After a power cut, the user of a centrifuge must see through the shut lid that the rotor is still. Please design the window, for 2,000 machines a year.

The lid is hollow. Heights count from the upper face of its inner liner, which has a 34 mm hole. The liner is of PC-ABS, 2.5 mm thick and about 330 mm square, and is screwed to the lid near its four corners. On the same axis, a steel plate between 10 and 12 mm has a 41 mm hole. The outer skin has a 38 mm hole; its underside is at 43.5 mm, flat out to 41.5 mm across, and its top is at 46.5 mm.

Cold, damp chamber air comes up through the liner's hole and must not get into the hollow of the lid. The outside is wiped with 70% ethanol, and a hand closing the lid may press on the window with 20 N.

A flat pane in the skin would leave the lid's hollow open to damp air from the liner's hole. I therefore make window and wall in one piece: an upturned cup, 46 mm high, moulded in clear polycarbonate.

Its foot is a ring from 35 to 40.1 mm across, which surrounds the liner's hole and gives 300 mm² for glue. The wall is 2.55 to 2.9 mm thick and, at most 40.4 mm across, passes the steel plate with about 0.3 mm to spare. Its inside narrows upward by about 0.9°, and its outside by about 0.7° both upward and downward from a flange at 12 mm, so that it leaves the mould.

At 43.5 mm a shoulder meets the skin's underside, 0.7 mm wide. Above it, a 37.6 mm neck fills the skin's hole and ends 0.5 mm below its top, so a cloth slides over it. The window is 2.5 mm thick. A hand's 20 N goes down the wall into the flange, 46 mm across and 2 mm thick, which rests on the steel plate; the cup therefore goes in from above, before the skin. The liner is too soft for this load: even with its edge held up all round, it would sink by some 4 mm. The neck, 2.5 mm high, would then drop out of the skin's hole and might catch under it. The steel plate is 2 mm thick, about 340 mm wide and folded along its edges. Its stiffness is 210,000 N/mm² × (2 mm)³ / 10.9 = 154,000 N mm, so it sinks by only 0.0116 × 20 N × (340 mm)² / 154,000 N mm = 0.17 mm, and the neck stays in the hole.

Ethanol can craze polycarbonate under stress, so repeated wiping is to be tested.

The part in build123d (millimetres):

```python
"""Sight glass."""

from build123d import *

WALL = 3
DECK = 225
SIGHT_D = 38
SIGHT_Z = 280
LINER = DECK + 6
LINER_T = 2.5
PLATE = DECK + 18.5  # underside of the lid's steel plate
SHEET = 2
FLANGE_D = 46
FLANGE_T = 2


def outline(*corners):
    """A face through corners (u, v) or (u, v, radius)."""
    with BuildSketch() as s:
        Polygon(*[c[:2] for c in corners], align=None)
        for u, v, r in (c for c in corners if len(c) == 3):
            fillet(s.vertices().sort_by_distance((u, v, 0))[0], r)
    return s.sketch


def turned(*corners):
    """A body of revolution about Z from corners (r, z) or (r, z, radius)."""
    with BuildPart() as p:
        with BuildSketch(Plane.XZ):
            add(outline(*corners))
        revolve(axis=Axis.Z)
    return p.part


r, top = SIGHT_D / 2, SIGHT_Z - LINER - LINER_T
seat = PLATE + SHEET - LINER - LINER_T  # the flange rests on the steel plate; the mould parts here

result = turned((r - 1.5, 0), (r + 1.05, 0), (r + 1.2, seat), (FLANGE_D / 2, seat), (FLANGE_D / 2, seat + FLANGE_T), (r + 1.05, seat + FLANGE_T), (r + 0.7, top - WALL), (r - 0.2, top - WALL), (r - 0.2, top - 0.5), (0, top - 0.5), (0, top - WALL), (r - 2.2, top - WALL, 1))
```
